A satellite antenna element, 19 mm in diameter and 175 mm long, needs a housing that radio passes through and that goes to 2,000 m under the sea and back, many times. The space round the element gets filled with epoxy.

Your part's lower end is the datum. A metal spigot of 22.8 mm diameter enters there and reaches up 28 mm, with a 28 mm shoulder beneath. The element stands on the spigot. At the other end, 220 mm up, a plug of the same 22.8 mm diameter goes 16 mm deep. It is glued and also wants one M3 set screw as a safeguard. Deck crews pull on that end: 100 N sideways, 228 mm above the datum. Sun, salt, 60 a year.

Metal would screen the antenna, so the choice is a plastic that is stiff and takes epoxy well. Phenolic laminate does this and turns cleanly from tube; the water that it takes up in service is to be tested. With the inside filled there is no hollow for 203 bar to crush, so bending sets the wall.

The bore is 23 mm right through, which leaves 0.1 mm all round for glue on spigot and plug, and 2 mm round the element for epoxy. The outside is 35 mm. Just above the spigot the pull has a lever of 200 mm, and 20 N m on this section gives 6 MPa, even if the filling carries nothing. The 6 mm wall also holds the thread of the set screw.

That M3 hole stands 10 mm below the top, within the plug's 16 mm. The lower outside edge is rounded by 3 mm, which brings it down close to the shoulder's diameter, so lines don't catch there.

CAD program (CadQuery, mm):

```python
"""Antenna sleeve."""

import cadquery as cq

M3 = (3, 0.5, 2.5)
SLEEVE_D = 35
SLEEVE_BORE = 23
SLEEVE_L = 220
SLEEVE_ROUND = 3
SLEEVE_CHAMFER = 0.3
SLEEVE_SCREW_Z, SLEEVE_SCREW_AT = SLEEVE_L - 10, -118


# Half the section, turned about Z
sleeve = (
    cq.Workplane("XZ")
    .moveTo(SLEEVE_BORE / 2, 0)
    .lineTo(SLEEVE_D / 2 - SLEEVE_ROUND, 0)
    .tangentArcPoint((SLEEVE_D / 2, SLEEVE_ROUND), relative=False)
    .lineTo(SLEEVE_D / 2, SLEEVE_L - SLEEVE_CHAMFER)
    .lineTo(SLEEVE_D / 2 - SLEEVE_CHAMFER, SLEEVE_L)
    .lineTo(SLEEVE_BORE / 2, SLEEVE_L)
    .close()
    .revolve(360, (0, 0), (0, 1))
)

# Screw hole through one wall
screw_hole = (
    cq.Workplane("YZ", origin=(SLEEVE_D / 2, 0, SLEEVE_SCREW_Z))
    .circle(M3[0] / 2)
    .extrude(-8)
    .rotate((0, 0, 0), (0, 0, 1), SLEEVE_SCREW_AT)
)

result = sleeve.cut(screw_hole)
```
